- Drives a rubber track through pockets in its inner face. One turn must move the track 660 mm.
- Track: 60 mm pitch; pockets 36 mm long, 15 mm wide and 13 mm deep; cords 12 mm outside the inner face. Two rows of guide horns leave 28.25 mm between them at the inner face.
- Datum: the track's middle plane on the shaft axis.
- Shaft: 20 mm diameter, from a 25 mm shoulder 22 mm inboard to its end 11 mm outboard, with an M8 thread in the end. The key is 6 × 6 × 28 and stands 2.5 mm proud.
- A 26 mm washer under the screw must clamp the sprocket against the shoulder.
- A gearbox snout ends 30 mm inboard.
- Torque: 54 N m continuous, 78 N m peak, 130 N m at the brake's limit.
- Mud, stones, salt. 1,000 a year.

660 mm at a 60 mm pitch means eleven teeth, with the cords at 105 mm radius. The track's inner face therefore rides on a rim of 93 mm radius. The rim is 22 mm wide and leaves 3.1 mm to the horns on each side.

Teeth 12 mm wide and 12 mm high enter the pockets with 1.5 mm at each side and 1 mm at the bottom. They taper to 14 mm at the tip, so they enter a 36 mm pocket freely even with dirt in it.

This shape suits ductile iron, sand cast with its teeth as cast. The mould parts on the middle plane, with 3° of draft. Four ribbed spokes leave openings for mud to fall through.

Only the hub is machined. It is 34 mm long and ends 1 mm beyond the shaft, so the washer clamps it. The key's flank is heavily loaded: 78 N m / 10 mm over 22 × 2.5 mm is 142 N/mm², and 236 N/mm² at the brake's limit. The iron must therefore be EN-GJS-500-7, which yields at 320 N/mm²; EN-GJS-400-15 yields at 250 and leaves almost no margin. Powder coat follows, with the bore, the keyway and the hub's end faces masked: coat in the bore would keep the shaft out, and under the washer it would let the screw go slack.

CAD program (build123d, mm):

```python
"""Sprocket."""

import math
from build123d import *

DRAFT, EDGE = 1.5, 0.5  # on castings; chamfer of turned pieces
TRACK_LINKS = 32
TRACK_T = 28
TRACK_CORD = 12
HORN_FIRST_X = -228
POCKET_W = 15
IDLER_X, IDLER_R, ROLLER_R = (-292, 314), 80, 70
AXLE_Z, ROLLER_Z = TRACK_T + IDLER_R, TRACK_T + ROLLER_R
BEAM_X = 10
SPROCKET, SPROCKET_TEETH, SPROCKET_R = (205, 272), 11, 93
SPROCKET_W, SPROCKET_RIM, SPROCKET_HUB_R, SPROCKET_HUB, SPROCKET_WEB = 22, 15, 30, (-22, 12), 8
SPOKE_W = 24
SPOKE_ANGLE = 45
TOOTH_W = POCKET_W - 3
SPROCKET_BORE = 20
WHEELS = [(IDLER_X[0], AXLE_Z), (IDLER_X[1], AXLE_Z), (BEAM_X, ROLLER_Z)]
SPROCKET_KEY = (6, 6, 28, 3.5, 2.8)


def polar(r, angle, about=(0, 0)):
    return (about[0] + r * math.cos(math.radians(angle)), about[1] + r * math.sin(math.radians(angle)))


def bearing_of(a, b):
    return math.degrees(math.atan2(b[1] - a[1], b[0] - a[0]))


def profile(*corners):
    """A closed outline through corners (x, y) or (x, y, radius)."""
    points, arcs = [Vector(c[:2]) for c in corners], []
    for a, b, c, corner in zip(points[-1:] + points, points, points[1:] + points[:1], corners):
        r, u, v = (corner[2] if len(corner) > 2 else 0), (a - b).normalized(), (c - b).normalized()
        half = math.radians(u.get_angle(v)) / 2
        arcs.append((b + u * r / math.tan(half), b + (u + v).normalized() * r * (1 / math.sin(half) - 1), b + v * r / math.tan(half)) if r else (b,))
    with BuildSketch() as sketch:
        with BuildLine():
            for arc, following in zip(arcs, arcs[1:] + arcs[:1]):
                if len(arc) == 3:
                    ThreePointArc(*arc)
                if (following[0] - arc[-1]).length > 1e-6:
                    Line(arc[-1], following[0])
        make_face()
    return sketch.sketch


def tangents(circles):
    """The outer tangents from each circle (centre, radius) to the next, anticlockwise: start, end and outward angle."""
    runs = []
    for (a, ra), (b, rb) in zip(circles, circles[1:] + circles[:1]):
        out = bearing_of(a, b) - math.degrees(math.acos((ra - rb) / math.dist(a, b)))
        runs.append((polar(ra, out, a), polar(rb, out, b), out))
    return runs


def turned(*corners):
    """A solid of revolution about z through corners (radius, z)."""
    with BuildPart() as part:
        with BuildSketch(Plane.XZ):
            add(profile(*corners))
        revolve(axis=Axis.Z)
    return part.part


def keyway(key, d):
    """The room of a key in the +x side of a hub's bore."""
    with BuildPart() as room:
        Box(d / 2 + key[4], key[0], 500, align=(Align.MIN, Align.CENTER, Align.CENTER))
    return room.part


def track_wheels(offset=0):
    return [(WHEELS[0], IDLER_R + offset), (WHEELS[1], IDLER_R + offset), (SPROCKET, SPROCKET_R + offset)]


def track_stations(phase):
    """Each link's place on the track's inner face, as (point, outward angle); phase 0 is a pair of horns."""
    circles = track_wheels()
    runs, legs = tangents(circles), []
    for (start, end, out), following, (centre, r) in zip(runs, runs[1:] + runs[:1], circles[1:] + circles[:1]):
        legs.append((math.dist(start, end), start, 0, out))
        legs.append((math.radians((following[2] - out) % 360) * (r + TRACK_CORD), centre, r, out))
    loop, stations = sum(leg[0] for leg in legs), []
    for k in range(TRACK_LINKS):
        s = (HORN_FIRST_X - IDLER_X[0] + (k + phase) * loop / TRACK_LINKS) % loop
        for length, origin, r, out in legs:
            if s <= length:
                angle = out + math.degrees(s / (r + TRACK_CORD)) if r else out
                stations.append((polar(r, angle, origin) if r else polar(s, out + 90, origin), angle))
                break
            s -= length
    return stations


TOOTH_ANGLE = next(angle for point, angle in track_stations(0.5) if abs(math.dist(point, SPROCKET) - SPROCKET_R) < 1e-6)


def sprocket_blank(stock=0):
    """The casting, parted on z = 0, with stock on the faces of its hub."""
    inner, tip = SPROCKET_R - SPROCKET_RIM, SPROCKET_R + TRACK_CORD
    face, middle = SPROCKET_W / 2, SPROCKET_R - SPROCKET_RIM / 2
    rim = [(SPROCKET_R - 0.5, face, 2), (middle + 2.5, face), (middle + 1, face - 1.5), (middle - 1, face - 1.5), (middle - 2.5, face), (inner + 1, face, 2)]  # a groove runs round each face
    half = lambda hub: [*rim, (inner - 1, SPROCKET_WEB / 2, 3), (SPROCKET_HUB_R + 1, SPROCKET_WEB / 2, 3), (SPROCKET_HUB_R, hub + stock), (0, hub + stock)]
    with BuildPart() as blank:
        add(turned(*[(c[0], -c[1], *c[2:]) for c in half(-SPROCKET_HUB[0])[::-1]], (SPROCKET_R, 0), *half(SPROCKET_HUB[1])))
        with BuildSketch() as windows:
            Circle(inner - 5)
            Circle(SPROCKET_HUB_R + 5, mode=Mode.SUBTRACT)
            for angle in (0, 90):
                Rectangle(2 * tip, SPOKE_W, rotation=SPOKE_ANGLE - TOOTH_ANGLE + angle, mode=Mode.SUBTRACT)
            fillet(windows.vertices(), 8)
        extrude(amount=face, both=True, taper=-2 * DRAFT, mode=Mode.SUBTRACT)
        rib = [(8, SPROCKET_WEB / 2), (4.2, SPROCKET_WEB / 2, 2.5), (3.4, SPROCKET_WEB, 1.5), (-3.4, SPROCKET_WEB, 1.5), (-4.2, SPROCKET_WEB / 2, 2.5), (-8, SPROCKET_WEB / 2)]
        with BuildSketch(*[Plane.YZ.rotated((0, 0, SPOKE_ANGLE - TOOTH_ANGLE + angle)) for angle in (0, 90)]):  # a rib along each spoke
            add(profile(*rib, *[(-c[0], -c[1], *c[2:]) for c in rib]))
        extrude(amount=inner + 4, both=True)
        with BuildSketch():
            with PolarLocations(0, SPROCKET_TEETH):
                add(profile((SPROCKET_R - 5, -15), (tip, -7, 3), (tip, 7, 3), (SPROCKET_R - 5, 15)))
        extrude(amount=TOOTH_W / 2, both=True, taper=2 * DRAFT)
    return blank.part


def bore_corners(d, z0, z1):
    return [(d / 2 + EDGE, z0), (d / 2, z0 + EDGE), (d / 2, z1 - EDGE), (d / 2 + EDGE, z1)]


with BuildPart() as sprocket:
    add(sprocket_blank())
    add(turned((0, SPROCKET_HUB[0]), *bore_corners(SPROCKET_BORE, *SPROCKET_HUB), (0, SPROCKET_HUB[1])), mode=Mode.SUBTRACT)
    add(keyway(SPROCKET_KEY, SPROCKET_BORE), mode=Mode.SUBTRACT)

result = sprocket.part
```
